The owner lifts the filter out of a pool robot by this part, the upper half of its lid. Datum: floor z 0, front-wheel axis y 0, y rearward, x from the centre, mm.

Below it lies the lid's skirt. Their joint runs at z 172 at y -12, 193 at 33, 200 at 75 and 202.5 at 125. Screws come up through the skirt at (±80, 60), z 196.7 and (±86, 116), z 201.3, and through the basket's pillars at (±42, 34), z 192 and (±52, 80), z 212. A bulkhead at y 99 rises to the roof. At the rear the lid ends on a plane rising rearward at 52° from y 106, z 147.

A fixed edge of the body, z 198 to 200 at y 146, is there to hold the lid down. It must come free by hand at 20 N or so. A coloured strip, about 15 wide, is pegged along the top's centre line at y 25, 70 and 120. The lid may trap no air. Stay under z 250. Sun, chlorine; 20,000 a year.

ASA again, for the sun, moulded with 2.5 mm walls.

Two tongues hold the lid, each 14 wide and 32 long, with barbs that lap the fixed edge by 1.3. A tongue tapers from 2.9 thick at its root to 2.3 at the barb. It bends the full 1.3 only when the edge reaches the barb's crest, 33.6 below the root, and with ASA at 2300 MPa this takes about 5.7 N. On a 45° barb with friction of 0.3 this becomes some 10.5 N of pull each, so about 21 N frees the lid. The strain stays near 0.4%.

The grip is a notch in the rear edge. Its front wall ends at z 217, which leaves 17 mm above the fixed edge for fingertips.

A hollow fin along the centre carries the coloured strip, with three holes for its pegs. Its inside is also the air channel: it runs from y 12 to 109, over the bulkhead, and two slots in the grip's wall let the air out. Eight bosses reach down to the skirt's and the basket's screws.

The part in CadQuery (millimetres):

```python
"""Lid top."""

import cadquery as cq
from math import atan2, cos, hypot, radians, sin, tan

SIDES = (1, -1)
wall = 2.5
draft = 0.6
deck_z = 147
seam_y, seam_angle = 106, 52  # the lid parts from the tail along this plane
bridge_z = 200
lid_columns = [
    ((0, -16, 169), (0, -11, 184)), ((34, -12, 172), (27, -5, 187)), ((63, 3, 180), (50, 11, 197)), ((84, 33, 193), (67, 43, 215)),
    ((92, 75, 200), (73, 80, 228)), ((96, 125, 203), (74, 125, 232)), ((94, 185, 205), (70, 185, 232)),
]
lid_rim = [(-24, 163), (-12, 172), (3, 180), (33, 193), (75, 200), (125, 202.5), (190, 204)]
lid_field = [(-26, 173, 14), (6, 195, 14), (35, 214.5, 12), (62, 226.5, 8), (92, 234, 7), (125, 237, 7), (158, 236.7, 8), (195, 234.5, 8)]  # y, z, fall at the sides
fin_top = [(-6, 214), (17, 222), (53, 232), (95, 236.8), (146, 237.6)]
fin_w, fin_foot = 16, (6, 193)
fin_flare = [(-5, 185, 12, 0), (6, 195, 16, 5), (35, 214.5, 14, 4.5), (62, 226.5, 12, 3), (92, 234, 10.5, 1.5), (125, 236.2, 9.5, 0)]  # y, the lid's z, half width, rise
lid_brow = [(0, -13.6), (25, -9.3), (46.5, 1.8), (59.5, 20.5), (64, 45)]  # a steep crescent under the front of the crest
lid_ears = [(80, 60), (86, 116)]
grip_x, grip_y, grip_low = 49, 146, 217
lid_gap = 0.4
catch_x, catch_w, catch_barb = 60, 14, 1.3  # two tongues under the lid snap below the bridge
basket_pillars = [(42, 34, 192), (52, 80, 212)]


def slab(points, x0, x1):
    """The (y, z) outline, run across from x0 to x1."""
    return cq.Workplane("YZ", origin=(x0, 0, 0)).polyline(points).close().extrude(x1 - x0)


def block(x0, x1, y0, y1, z0, z1):
    return cq.Workplane(origin=(x0, y0, z0)).box(x1 - x0, y1 - y0, z1 - z0, centered=False)


def cone(at, length, d0, d1):
    """A boss or hole upward from at, d0 across at its start and d1 at its end."""
    return cq.Workplane(obj=cq.Solid.makeCone(d0 / 2, d1 / 2, length, cq.Vector(*at), cq.Vector(0, 0, 1)))


def pilot(at, depth, d=2.8):
    """A cored hole for a tapping screw, d across at its mouth."""
    return cone(at, depth, d, d - 2 * depth * tan(radians(draft)))


def outline(points, radius, inset, z):
    """A closed counter-clockwise outline at height z with round corners, moved in by inset."""
    corners, edges, count = [cq.Vector(*p[:2], z) for p in points], [], len(points)
    ends = []
    for k, p in enumerate(corners):
        a, b = (p - corners[k - 1]).normalized(), (corners[(k + 1) % count] - p).normalized()
        turn = atan2(a.cross(b).z, a.dot(b))
        inward, side = cq.Vector(-a.y - b.y, a.x + b.x, 0).normalized(), 1 if turn > 0 else -1
        r = points[k][2] if len(points[k]) > 2 else radius
        p, r = p + inward * (inset / cos(turn / 2)), r and max(r - side * inset, 0.3)
        back = r * tan(abs(turn) / 2)
        ends.append((p - a * back, p + inward * (side * r * (1 / cos(turn / 2) - 1)), p + b * back, r))
    for k, (start, middle, end, r) in enumerate(ends):
        if r:
            edges.append(cq.Edge.makeThreePointArc(start, middle, end))
        edges.append(cq.Edge.makeLine(end, ends[(k + 1) % count][0]))
    return cq.Wire.assembleEdges(edges)


def drafted(points, z0, z1, angle=draft, radius=0, inset=0):
    """The outline raised from z0 to z1; it narrows toward z1 by angle a side."""
    low = outline(points, radius, inset, z0)
    high = outline(points, radius, inset + abs(z1 - z0) * tan(radians(angle)), z1)
    return cq.Workplane(obj=cq.Solid.makeLoft([low, high], True))


def oblong(x0, x1, y0, y1):
    return [(x0, y0), (x1, y0), (x1, y1), (x0, y1)]


def both_sides(half):
    """The +X half of an outline, front to rear, and its mirror image."""
    return [*half, *((-p[0], *p[1:]) for p in reversed(half) if p[0])]


def pairs(places):
    return [(s * x, *rest) for x, *rest in places for s in SIDES]


def level(line, y):
    """The height at y of the straight line through two (y, z) points."""
    (y0, z0), (y1, z1) = line
    return z0 + (z1 - z0) * (y - y0) / (y1 - y0)


def seam_at(z, gap=0):
    return seam_y + (z - deck_z) / tan(radians(seam_angle)) + gap / sin(radians(seam_angle))


def sculpt(rows, inset=0, planes=None, ruled=False):
    """A loft through flat rows of points. Each row runs counter-clockwise and is closed by a line.
    With inset it is the room inside a wall of that thickness."""

    def rate(points, k):
        steps = [b - a for a, b in zip(points[max(k - 1, 0):], points[max(k, 1):k + 2])]
        return sum((s / s.Length**2 for s in steps), cq.Vector(0, 0, 0)).normalized()

    def moved(i, k):
        up, flat = rate([row[k] for row in rows], i), planes[i]
        normal = rate(rows[i], k).cross(up).normalized()
        way = normal - flat * normal.dot(flat)
        return rows[i][k] - way * (inset / way.dot(way))

    middle, run = rows[len(rows) // 2], [0]
    for p, q in zip(middle, middle[1:]):
        run.append(run[-1] + (q - p).Length)
    wires = []
    for i, row in enumerate(rows):
        points = [moved(i, k) for k in range(len(row))] if inset else row
        wires.append(cq.Wire.assembleEdges([cq.Edge.makeSpline(points, parameters=run), cq.Edge.makeLine(points[-1], points[0])]))
    return cq.Workplane(obj=cq.Solid.makeLoft(wires, ruled))


def across(half):
    """A row of points from the -X side through the middle to the +X side, from its half that starts in the middle."""
    return [*(cq.Vector(-p[0], *p[1:]) for p in reversed(half) if p[0]), *(cq.Vector(*p) for p in half)]


def canopy(columns, planes, inset, bow=0.7):
    """The shoulder that leans in from a rim to a crest, through rows on planes (z at y = 0, slope)."""
    rows = []
    for z0, slope in planes:
        half = []
        for rim, crest in columns:
            rim, run = cq.Vector(*rim), cq.Vector(*crest) - cq.Vector(*rim)
            t = (z0 + slope * rim.y - rim.z) / (run.z - slope * run.y)
            p = rim + run * (bow * t if t < 0 else bow * t + (1 - bow) * t * t if t < 1 else 1 + (2 - bow) * (t - 1))
            half.append((p.x, p.y, z0 + slope * p.y))
        rows.append(across(half))
    return sculpt(rows, inset, [cq.Vector(0, -slope, 1).normalized() for _, slope in planes])


def field(rows, inset):
    """All that lies under a crowned top."""
    wires = []
    for k, (y, z, fall) in enumerate(rows):
        a, b = rows[max(k - 1, 0)], rows[min(k + 1, len(rows) - 1)]
        z -= inset * hypot(1, (b[1] - a[1]) / (b[0] - a[0]))
        section = (
            cq.Workplane("XZ", origin=(0, y, 0))
            .moveTo(105, z - fall)
            .threePointArc((0, z), (-105, z - fall))
            .lineTo(-105, 130)
            .lineTo(105, 130)
            .close()
        )
        wires.append(section.val())
    return cq.Workplane(obj=cq.Solid.makeLoft(wires))


def under_curve(points, x0, x1, low, lift=0):
    """All that lies between a smooth (y, z) curve and the height low."""
    return (
        cq.Workplane("YZ", origin=(x0, 0, 0))
        .spline([(y, z + lift) for y, z in points])
        .lineTo(points[-1][0], low)
        .lineTo(points[0][0], low)
        .close()
        .extrude(x1 - x0)
    )


def behind_seam(gap):
    return slab([(seam_at(130, gap), 130), (300, 130), (300, 260), (seam_at(260, gap), 260)], -140, 140)


def lid_body(inset=0):
    planes = [(163, 0.15), (175, 0.19), (187, 0.22), (199, 0.24), (212, 0.25)]
    shoulder = canopy(lid_columns, planes, inset)
    if not inset:
        brow = sculpt([across([(x, y + back, z) for x, y in lid_brow]) for z, back in ((172, 0), (222, 3))], ruled=True)
        shoulder = shoulder.union(brow)
    return shoulder.intersect(field(lid_field, inset))


def fin_body():
    """The fin leans forward over its foot."""
    (y0, z0), (y1, z1) = fin_top[0], fin_foot
    plan = [(-fin_w / 2, y0, 4), (fin_w / 2, y0, 4), (fin_w / 2 - 1, grip_y, 0), (1 - fin_w / 2, grip_y, 0)]
    blade = drafted(plan, 245, 180, -0.6)
    lean = slab([(y0 - 5, z0 + 8), (y1 + 5, z1 - 9), (y1 + 5, 170), (200, 170), (200, 250), (y0 - 5, 250)], -20, 20)
    top = under_curve([(y0 - 10, z0 - 4), *fin_top, (grip_y + 10, fin_top[-1][1])], -20, 20, 170)
    return blade.intersect(lean).intersect(top)


def fin_flank(inset=0):
    """The bevel along each side of the fin's foot."""
    rows = []
    for y, z, half, rise in fin_flare:
        side = [(half + 6, -6), (half, -0.3), (fin_w / 2 - 1.5, rise)]
        rows.append(cq.Wire.makePolygon([cq.Vector(x, y, z + up - 1.3 * inset) for x, up in both_sides(side)], close=True))
    return cq.Workplane(obj=cq.Solid.makeLoft(rows))


def fin_room(inset=wall):
    """The fin is hollow; its channel leads the hood's air over the bulkhead."""
    channel = drafted(oblong(inset - 7.5, 7.5 - inset, 9.5 + inset, 112 - inset), 185, 240, 0.6, 2)
    return channel.intersect(under_curve(fin_top, -20, 20, 170, -inset))


def ear_seat(y):
    return level(lid_rim[3:5] if y < lid_rim[4][0] else lid_rim[4:6], y) - 0.8


def grip_notch(grow=0):
    return drafted([(-grip_x + 6, grip_y), (grip_x - 6, grip_y), (grip_x, 180), (-grip_x, 180)], 245, 195, 1, 5, -grow)


def grip_slot():
    """In the grip's front wall, one a side; they let the air out from under the lid's roof."""
    return drafted(oblong(10, 15, grip_y - 5, grip_y + 1), grip_low - 1, 240, 1).intersect(field(lid_field, wall + 0.1))


strip_pegs = (25, 70, 120)
catch_z, catch_root = bridge_z - 0.8 * wall, 230
catch_y = seam_at(catch_z) - 0.3


def catch():
    """A tongue whose barb has a slope each way: a pull of some 20 N on the grip frees the lid, which weighs 4 N."""
    y, z, tip = catch_y, catch_z, catch_y + 0.3 + catch_barb
    x0, x1 = catch_x - catch_w / 2, catch_x + catch_w / 2
    roof = field(lid_field, wall / 2)
    tongue = drafted(oblong(x0, x1, y - 2.2, y), z - 6, 240, -0.5).intersect(roof)
    root = block(x0, x1, y - 1, tip + 0.4, catch_root, 240).intersect(roof)
    barb = slab([(y - 1, z - 6), (y, z - 6), (tip, z - 2.2), (tip, z - 1.6), (y, z), (y - 1, z)], x0 + 1, x1 - 1)
    return tongue.union(root).union(barb)


lid = lid_body().union(fin_body()).union(fin_flank())
lid = lid.cut(lid_body(wall).cut(grip_notch(wall).intersect(block(-70, 70, 100, 200, grip_low, 260))))
lid = lid.cut(fin_room()).cut(fin_flank(wall))
lid = lid.cut(slab([(-3.5, 225), (-3.3, 214), (6.3, 197.5), (9.3, 197.5), (9.7, 225)], -5.2, 5.2))  # cores the fin's nose under the strip
lid = lid.cut(grip_notch()).cut(behind_seam(-lid_gap)).cut(under_curve(lid_rim, -140, 140, 100))

slot = grip_slot()
lid = lid.cut(slot).cut(slot.mirror("YZ"))
tongue = catch()
lid = lid.union(tongue).union(tongue.mirror("YZ"))

# Bosses for the skirt and the basket, and holes for the strip's pegs
boss_limit, pilot_limit = lid_body(wall / 2), lid_body(wall + 0.1)
for x, y in pairs(lid_ears):
    seat = (x, y, ear_seat(y))
    lid = lid.union(cone(seat, 30, 6, 6.7).intersect(boss_limit))
    lid = lid.cut(pilot(seat, 30, 2.3).intersect(pilot_limit))
boss_limit, pilot_limit = field(lid_field, wall / 2), field(lid_field, wall + 0.1)
for seat in pairs(basket_pillars):
    lid = lid.union(cone(seat, 30, 7, 7.7).intersect(boss_limit))
    lid = lid.cut(pilot(seat, 30).intersect(pilot_limit))
lid = lid.cut(cq.Workplane(origin=(0, 0, 215)).pushPoints([(0, y) for y in strip_pegs]).circle(3 / 2).extrude(30))

result = lid
```
